Design the main body of a 4 kg UAV's detachable right wing. Datum: the leading edge at the fuselage's root plane; sizes run outboard, aft and up.

- At least 0.23 m² of area, at most 1,000 mm long.
- Root section matches the fairing: chord 306, about 36 thick, trailing edge 14 lower.
- A 3 mm root rib fills the first 3 mm.
- It houses tubes 18 × 350 at (96 aft, 1 up) and 12 × 150 at (196 aft, 5.5 down), both from the root, and a 16 × 250 spar in line with the first, from 300.5 outboard.
- Joiners from the fuselage slide 300 into the first tube and 150 into the second. An M4 screw at (146 aft, 1 down) holds the wing; its nut sits on a pad 16 × 6 behind the root rib.
- Aileron 437 to 773 outboard; hinge line 256 aft, 11 down; hinge points, 2.5 mm shanks, at 460, 605 and 750.
- Servo 30 × 29 × 13, arm at 500 outboard, shaft 70 ahead of the hinge line and 0.5 above it; its lead enters at (174 aft, 7 down), by a plug 12 × 6 that reaches 10 outboard.
- A separate 5 mm cover closes the underside from 11 to 234 aft, as far as 795 outboard.
- Lift 58 N, centred 380 outboard.
- 600 a year.

Tubes carry most of the bending, so this part has to hold its shape, bed the tubes and pass the lift to them. It is moulded in 150 g/l bead foam, open below, so that every pocket draws in one direction.

The upper skin is 5 mm thick. Ribs and two lengthwise stringers, all 5 mm, keep the skin from spanning more than 75 mm. Round the front tube the foam stays solid, 28 mm wide, as far as the spar's end.

The tube seats are channels 0.1 mm over size, open below: the tubes are laid in with glue and the cover closes over them. A rebate with a 6 mm lap holds the cover flush. The servo drops into its own pocket from the same side.

Only the hinge holes, 2.6 mm, run across the draw, so they are drilled in a jig. The wing reaches 900 mm from the root plane, and its tip sweeps up.

The part in CadQuery (millimetres):

```python
"""Right wing, drawn as the left one and mirrored at the end. The brief's datum then lies at (-100, 474, 175), and outboard is -x."""

import math
import cadquery as cq

PLY = 3
PLAY = 0.2
POD_END = 1034
ROOT_X = 100
WING_ROWS = [  # x, leading edge y, z, trailing edge y, z, depth as a share of the root's
    (ROOT_X, 474, 175, 780, 161, 1),
    (700, 474, 175, 780, 161, 1),
    (770, 478, 175, 780, 161, 0.98),
    (835, 495, 174.5, 781, 161, 0.88),
    (873, 516, 174.5, 782, 161.5, 0.77),
    (900, 540, 174, 791, 166.5, 0.65),
    (925, 574, 173.5, 801, 174, 0.52),
    (953, 632, 174, 809, 182.5, 0.37),
    (985, 716, 181, 813, 192, 0.19),
    (1000, 785, 193, 815, 196, 0.05),
]
EDGE = 1.6  # half the thickness of a trailing edge
FOIL = [  # share of the chord, upper and lower face from the chord line at the root
    (0, 0, 0), (0.006, 3.3, -2.9), (0.024, 6.8, -5.8), (0.055, 10.6, -9), (0.1, 14.6, -12.1), (0.16, 18.2, -14.1), (0.23, 21.2, -13.8),
    (0.32, 23.3, -12.5), (0.44, 22.2, -10.8), (0.58, 17.3, -8.9), (0.72, 10.3, -6.9), (0.84, 4.8, -5.1), (0.93, 2.4, -3.2), (1, EDGE, -EDGE),
]
COVER_T, WING_SKIN = 5, 5  # lower and upper skin
COVER_FRONT, COVER_BACK = [(ROOT_X, 485), (770, 489), (835, 507), (895, 550)], 708  # the lower skin's outline
COVER_LAP, RIB_T = 6, 5
RIB_X = [ROOT_X + PLY, 245, 448, 651]  # inner faces
WEB = 5  # foam on each side of the spar
STRINGER_Y = 637  # two stringers, here and in line with the spar, leave the skins free over 75 at most
SERVO_BLOCK = (558, 612, 627)  # from x, to x, front y
WING_SCORE = (730, 0.8, 0.6, 34)  # short seam behind the leading edge: x, width, depth, length
FRONT_TUBE, REAR_TUBE = (570, 176), (670, 169.5)  # y, z
FRONT_JOINER = (16, 14, 800)
SPAR_TUBE = (16, 14, 250)
FRONT_SLEEVE = (18, 16.2, 350)
REAR_SLEEVE = (12, 10.2, 150)
SPAR_FROM = FRONT_JOINER[2] / 2 + 0.5  # the outer spar is bonded into the front sleeve, and its end centres the joiner
WING_SCREW = (620, 174)  # y, z
WING_LEAD = (648, 168)
ROOT_PLUG = (12, 6, 10)
AILERON, AILERON_HINGE, AILERON_HORN_X = (537, 873), (730, 164), 600
AILERON_HINGES_X = [560, 705, 850]
HINGE_GAP = 0.5
HINGE_FIXED = 16
HINGE_DIP = 6
HINGE_HOLE, NOTCH = 2.6, (5, 2.5)
LINK = 70
SERVO = (30, 29, 13)  # height along its shaft, length, thickness
SERVO_SHAFT, SERVO_NECK, SERVO_LUG = 7.5, 4, (5, 2, 9)  # shaft from the case's end; arm from its top; lugs' reach, thickness, depth
WING_SERVO_Z = 164.5
FLOOR_Z = 121
NUT_PAD = (16, 6)  # behind each M4 nut: diameter, thickness
DRILL_POINT = 118


def between(rows, at):
    """The row at this station, on smooth curves through the rows. Level runs stay level."""
    keys = [r[0] for r in rows]
    k = max(0, min(sum(key <= at for key in keys) - 1, len(rows) - 2))
    step = keys[k + 1] - keys[k]
    t = (at - keys[k]) / step

    def slope(i, c):
        sides = [(rows[j + 1][c] - rows[j][c]) / (keys[j + 1] - keys[j]) for j in (i - 1, i) if 0 <= j < len(rows) - 1]
        p, q = sides[0], sides[-1]
        return 2 * p * q / (p + q) if p * q > 0 else 0

    return [(1 + 2 * t) * (1 - t) ** 2 * rows[k][c] + t * t * (3 - 2 * t) * rows[k + 1][c]
            + step * t * (1 - t) * ((1 - t) * slope(k, c) - t * slope(k + 1, c)) for c in range(1, len(rows[0]))]


def steps(a, b, count):
    return [a + (b - a) * k / count for k in range(count + 1)]


def block(xs, ys, zs):
    (x0, x1), (y0, y1), (z0, z1) = sorted(xs), sorted(ys), sorted(zs)
    return cq.Workplane(origin=(x0, y0, z0)).box(x1 - x0, y1 - y0, z1 - z0, centered=False)


def drilled(d, at, way, depth):
    """A drilled hole with its point."""
    point = d / 2 / math.tan(math.radians(DRILL_POINT / 2))
    across = cq.Vector(1, 0, 0)
    return (
        cq.Workplane(cq.Plane(at, across, across.cross(way)))  # local y runs down the hole
        .polyline([(0, 0), (d / 2, 0), (d / 2, depth), (0, depth + point)])
        .close()
        .revolve(360, (0, 0), (0, 1))
    )


def curve(points):
    return cq.Edge.makeSpline(points, parameters=list(range(len(points))))


def foil_wire(points):
    """A wing section: one curve round the nose, closed by the blunt trailing edge."""
    return cq.Wire.assembleEdges([curve(points), cq.Edge.makeLine(points[-1], points[0])])


def wing_points(x):
    y0, z0, y1, z1, depth = between(WING_ROWS, x)

    def spot(f, off):
        blunt = math.copysign(EDGE * (1 - depth) * min(1, 4 * math.sqrt(f)), off)
        return cq.Vector(x, y0 + f * (y1 - y0), z0 + f * (z1 - z0) + off * depth + blunt)

    return [spot(f, up) for f, up, _ in FOIL[:0:-1]] + [spot(f, down) for f, _, down in FOIL]


WING_STATIONS = [*steps(ROOT_X + PLY, 700, 10), 745, 785, 820, 848, 873, 895, 915, 933, 950, 964, 976, 986, 994, WING_ROWS[-1][0]]


def wing_skin():
    return cq.Workplane(obj=cq.Solid.makeLoft([foil_wire(wing_points(x)) for x in WING_STATIONS]))


SKY = 275


def channel(d, y, z, x0, x1, down):
    """A seat for a tube, open below."""
    r = d / 2
    return (
        cq.Workplane("YZ", origin=(x0, y, z))
        .moveTo(-r, down - z)
        .lineTo(-r, 0)
        .threePointArc((0, r), (r, 0))
        .lineTo(r, down - z)
        .close()
        .extrude(x1 - x0)
    )


def surface_gap(span, axis):
    """What a panel leaves free for its control surface."""
    return block(span, (axis[0] - HINGE_GAP, axis[0] + 100), (axis[1] - 22, axis[1] + 22))


def knuckle_notches(axis, stations):
    return cq.Workplane(origin=(0, *axis)).pushPoints([(x, 0) for x in stations]).box(NOTCH[0], 2 * NOTCH[1], 44)


def hinge_holes(axis, stations):
    """Holes for the hinge points: diameter, mouth, way, depth."""
    dip = math.radians(HINGE_DIP)
    way, mouth = cq.Vector(0, -math.cos(dip), -math.sin(dip)), NOTCH[1] - 0.3
    return [(HINGE_HOLE, cq.Vector(x, *axis) + way * mouth, way, HINGE_FIXED + 0.5 - mouth) for x in stations]


def servo_pocket(axis, x, z):
    """Case, lugs and the arm's well, open below."""
    (high, long, thick), (reach, lug, sunk), play = SERVO, SERVO_LUG, PLAY / 2
    top, back, front, zs = -SERVO_NECK, SERVO_SHAFT + play, SERVO_SHAFT - long - play, (-22, thick / 2)
    return (
        block((top - high - play, top + play), (front, back), zs)
        .union(block((top - sunk - play, top - sunk + lug + play), (front - reach, back + reach), zs))
        .union(block((top, 5), (-11, 11), zs))
        .translate((x, axis[0] - LINK, z))
    )


def wing_layer(upper, depth):
    """All that lies under the wing's upper or lower face, moved so far into the section."""
    def section(x):
        points, nose = wing_points(x), len(FOIL) - 1
        face = points[nose::-1] if upper else points[nose:]
        moved = [p + cq.Vector(0, 0, (-depth if upper else depth) * math.hypot(1, (b.z - a.z) / (b.y - a.y)))
                 for a, p, b in zip(face[1:], face[2:], face[3:])]
        feet = [cq.Vector(x, p.y, FLOOR_Z) for p in (moved[-1], moved[0])]
        return cq.Wire.assembleEdges([curve(moved), *cq.Wire.makePolygon([moved[-1], *feet, moved[0]]).Edges()])

    return cq.Workplane(obj=cq.Solid.makeLoft([section(x) for x in [ROOT_X - 2, *WING_STATIONS[1:-7]]]))


def cover_plan(inset=0):
    (x0, y0), *middle, (x1, y1) = COVER_FRONT
    outline = [(x0, y0 + inset), *((x, y + inset) for x, y in middle), (x1 - inset, y1 + 0.4 * inset),
               (x1 - inset, COVER_BACK - inset), (x0, COVER_BACK - inset)]
    return cq.Workplane(origin=(0, 0, FLOOR_Z + 10)).polyline(outline).close().extrude(SKY - FLOOR_Z - 10)


def wing_shape():
    """The wing's outer form, less the aileron's bay, the hinge notches and the short seam."""
    x, wide, deep, long = WING_SCORE
    nose = WING_ROWS[0][1] + 12
    score = block((x - wide / 2, x + wide / 2), (nose, nose + long), (WING_ROWS[0][2], SKY)).cut(wing_layer(True, deep))
    return (
        wing_skin()
        .cut(surface_gap(AILERON, AILERON_HINGE))
        .cut(knuckle_notches(AILERON_HINGE, AILERON_HINGES_X))
        .cut(score)
    )


def wing_voids():
    """Bays between the ribs, the cover's rebate and the seats of tubes, servo and lead, all open below"""
    down, (y, z), (x0, x1, front), web = FLOOR_Z + 20, WING_LEAD, SERVO_BLOCK, FRONT_SLEEVE[0] / 2 + WEB
    spar_end = SPAR_FROM + SPAR_TUBE[2] + 0.5
    stop_x = ROOT_X + REAR_SLEEVE[2]

    voids = cover_plan(COVER_LAP)
    for x in RIB_X:
        voids = voids.cut(block((x, x + RIB_T), (0, POD_END), (0, SKY)))
    voids = (
        voids
        .cut(block((0, RIB_X[0]), (0, POD_END), (0, SKY)))
        .cut(block((x0, x1), (front, POD_END), (0, SKY)))
        .cut(block((0, spar_end + RIB_T), (FRONT_TUBE[0] - web, FRONT_TUBE[0] + web), (0, SKY)))  # the web that beds the spar
    )
    for at in (FRONT_TUBE[0], STRINGER_Y):
        voids = voids.cut(block((0, WING_ROWS[-1][0]), (at - RIB_T / 2, at + RIB_T / 2), (0, SKY)))
    voids = (
        voids
        .cut(block((stop_x - RIB_T, stop_x + RIB_T), (REAR_TUBE[0] - REAR_SLEEVE[0], REAR_TUBE[0] + REAR_SLEEVE[0]), (0, SKY)))  # end stop of the rear joiner
        .intersect(wing_layer(True, WING_SKIN))
        .union(cover_plan().intersect(wing_layer(False, COVER_T)))
    )
    for at, (d, _, long) in ((FRONT_TUBE, FRONT_SLEEVE), (REAR_TUBE, REAR_SLEEVE)):
        voids = voids.union(channel(d + 0.1, *at, ROOT_X, ROOT_X + long + PLAY, down))
    return (
        voids
        .union(channel(SPAR_TUBE[0] + 0.1, *FRONT_TUBE, SPAR_FROM, spar_end, down))
        .union(channel(NUT_PAD[0] + 1, *WING_SCREW, ROOT_X, RIB_X[0] + RIB_T + 1, down))
        .union(channel(ROOT_PLUG[0] + 2, y, z, ROOT_X, AILERON_HORN_X - SERVO_NECK - SERVO[0] + 1, down))
        .union(servo_pocket(AILERON_HINGE, AILERON_HORN_X, WING_SERVO_Z))
    )


def make_left_wing():
    wing = wing_shape().cut(wing_voids())
    for hole in hinge_holes(AILERON_HINGE, AILERON_HINGES_X):
        wing = wing.cut(drilled(*hole))
    return wing


shape = make_left_wing()

result = shape.mirror("YZ")
```
